To steer a pool cleaner, a cam must shift a turning shaft by 4.5 mm through this part, in a tunnel 28.5 mm wide and 41.2 mm high. Forward from the cam's axis, the tunnel runs from 39.7 to 73.5 mm, widening slightly, its back open to the cam for the first 16.2 mm from its inner wall and then, up to 26.5 mm, with a window 9.8 mm high back to 29.8 mm; outermost, a roller's 4 mm pin is at 39 mm and the shaft's 15 mm journal at 63.2 mm. Across from its inner wall, cam and roller work at 9 mm, the roller, 10 mm in diameter, lies from 5.4 to 14 mm, the pin ends at 25.5 mm and the journal bears at 21.5 mm, leaning up to 2°. Two springs, 7.2 mm outside with 0.8 mm wire, push back with 33 N, 14.2 mm above and below the shaft in the cam's plane, 26.5 mm long from a fixed seat at 73.7 mm, whose own pegs reach 12 mm into them. The shaft pushes crosswise with about 70 N. Wet, no grease; 30,000 yearly.

The slide must stay square while springs, cam and shaft push on it. One acetal moulding therefore has full-length rails at top and bottom, 0.2 mm clear of the tunnel, which take the 70 N crosswise. Its sides follow the tunnel's taper.

The springs seat on a 2.5 mm back wall in the cam's plane, so their force meets the roller without twisting the slide. Pegs 12 mm long keep the slender springs from buckling near their seats.

The shaft's bore is 15.24 mm at its waist and opens toward both ends. A straight bore with that 0.24 mm play would bind on its edges at 2° of lean.

The roller's pin is held in a boss beside the roller, pressed with 0.06 mm interference over 8 mm; a rib ties the boss to the back wall. Further ribs join the bearing to the rails. The part is drawn along the shaft, so bore, rails and boss come out without a slide across them.

The model, in CadQuery:

```python
"""Slide. Drawn about the left shaft, z along it from the middle of the tunnel, whose taper it follows."""

import math
import cadquery as cq

WALL = 2.5
DRAFT_ANGLE = 0.6
DRAFT = math.tan(math.radians(DRAFT_ANGLE))
PLAY = 0.2                      # between moulded faces that run
LEAD_IN = 0.5                   # the spring pegs' roots are sunk so deep into the back wall
PRESS_L = 8                     # a moulded press seat is parallel for this length
PINION = 12
OUTER_RING = 138
DRIVE_X = (OUTER_RING - PINION) / 2
PIN_D = 4
LEFT_D = 15
CAM_ALLOWANCE = 0.2             # the track stands so much higher, since cam and slide give that way under the springs
CAM_R = 34 + CAM_ALLOWANCE
CAM_Y = 75.5
CAM_W = 10
CAM_WEB = 2.2
TRACK_Y = CAM_Y + (CAM_WEB + CAM_W) / 2                         # cam, roller and springs act in this one plane
ROLLER_D, ROLLER_Y, ROLLER_PIN_Y, ROLLER_BORE, ROLLER_GRIP = 10, (77.9, 86.5), (78, 98), 4.16, 0.06
TUNNEL_X, TUNNEL_Y, TUNNEL_Z = (39.7, 73.5), (72.5, 101), 20.6
SLIDE_SEAT, SLIDE_WAIST_Y, SLIDE_BORE, SLIDE_BOSS_R = 47.2, 94, 15.24, 4.3
SPRING_D = 7.2
SPRING_WIRE = 0.8
SPRING_Z = 14.2
SPRING_PEG = 12


def turned(x, points):
    """An (r, z) outline, turned about the upright axis at x."""
    return cq.Workplane("XZ", origin=(x, 0, 0)).polyline(points).close().revolve(360, (0, 0), (0, 1))


SLIDE_X, SLIDE_MID = DRIVE_X + CAM_ALLOWANCE, sum(TUNNEL_Y) / 2
ROLLER_X = CAM_R + ROLLER_D / 2 - DRAFT * (ROLLER_Y[1] - CAM_Y - CAM_WEB)
ROLLER_PIN_X, SLIDE_BORE_X = ROLLER_X - (ROLLER_BORE - PIN_D) / 2, SLIDE_X + (SLIDE_BORE - LEFT_D) / 2


def spring_peg(x, y, z):
    return cq.Workplane(obj=cq.Solid.makeCone(
        SPRING_D / 2 - SPRING_WIRE - 0.3, 1.6, SPRING_PEG + LEAD_IN,
        cq.Vector(x - LEAD_IN, y, z), cq.Vector(1, 0, 0)))


half, seat, bore, top = (TUNNEL_Y[1] - TUNNEL_Y[0]) / 2 - 0.1, SLIDE_SEAT - SLIDE_X, SLIDE_BORE / 2, TUNNEL_Z - PLAY
back, nose, height = seat - WALL, TUNNEL_X[1] - SLIDE_X - 1, half + 1
pin, bearing, waist, boss = ROLLER_PIN_X - SLIDE_X, SLIDE_BORE_X - SLIDE_X, SLIDE_WAIST_Y - SLIDE_MID, ROLLER_PIN_Y[1] - SLIDE_MID

# back wall, rails, bearing and the ties between them are fullest in the middle, where the mould parts
wall = cq.Workplane("XY").center((back + seat) / 2, 0).rect(WALL, 2 * (top - 1)).extrude(height, taper=DRAFT_ANGLE)
rail = (
    cq.Workplane("XY")
    .polyline([(back, top - 2.2), (nose, top - 2.2), (nose, top + DRAFT * (nose - back)), (back, top)])
    .close()
    .extrude(height, taper=DRAFT_ANGLE)
)
barrel = cq.Workplane("XY").center(bearing, 0).circle(bore + WALL).extrude(height, taper=DRAFT_ANGLE)
ties = (
    cq.Workplane("XY")
    .pushPoints([((seat - 5) / 2, way * 6.75) for way in (1, -1)])
    .rect(-3 - seat, 2.5)
    .extrude(height, taper=DRAFT_ANGLE)
)
slide = wall.union(rail).union(rail.mirror("XZ")).union(barrel).union(ties).mirror("XY", union=True)

# beside the springs, ribs tie the bearing to the rails and a boss holds the roller's pin
ribs = (
    cq.Workplane("XY")
    .pushPoints([(0, way * (bore + top) / 2) for way in (1, -1)])
    .rect(2.6, top - bore - 2)
    .extrude(height, taper=math.degrees(math.atan(DRAFT * half / height)))
)
pin_boss = cq.Workplane("XY").center(pin, 0).circle(SLIDE_BOSS_R).extrude(boss, taper=DRAFT_ANGLE)
web = (
    cq.Workplane("XY")
    .center((pin + back + 1) / 2, 0)
    .rect(back + 1 - pin, 3.4)
    .extrude(boss, taper=DRAFT_ANGLE)
)
slide = slide.union(ribs).union(pin_boss).union(web)

# the ends follow the tunnel's taper
x0, x1 = back - 12, nose + 4
z0, z1 = half - DRAFT * 12, half + DRAFT * (x1 - back)
slide = slide.intersect(
    cq.Workplane("XZ").polyline([(x0, -z0), (x1, -z1), (x1, z1), (x0, z0)]).close().extrude(30, both=True)
)

for way in (1, -1):
    slide = slide.union(spring_peg(seat, way * SPRING_Z, TRACK_Y - SLIDE_MID))

grip = (PIN_D - ROLLER_GRIP) / 2
slide = slide.cut(turned(pin, [
    (0, 0), (grip + 0.3, 0), (grip, 0.3), (grip, 0.3 + PRESS_L),
    (grip + DRAFT * (boss - PRESS_L), boss), (0, boss),
]))
# the bore is waisted, so that the shaft can lean by 2 degrees
slide = slide.cut(turned(bearing, [
    (0, -half - 1), (bore + 0.6, -half - 1), (bore + 0.3, waist - 7), (bore, waist),
    (bore + 0.35, half + 1), (0, half + 1),
]))

result = slide
```
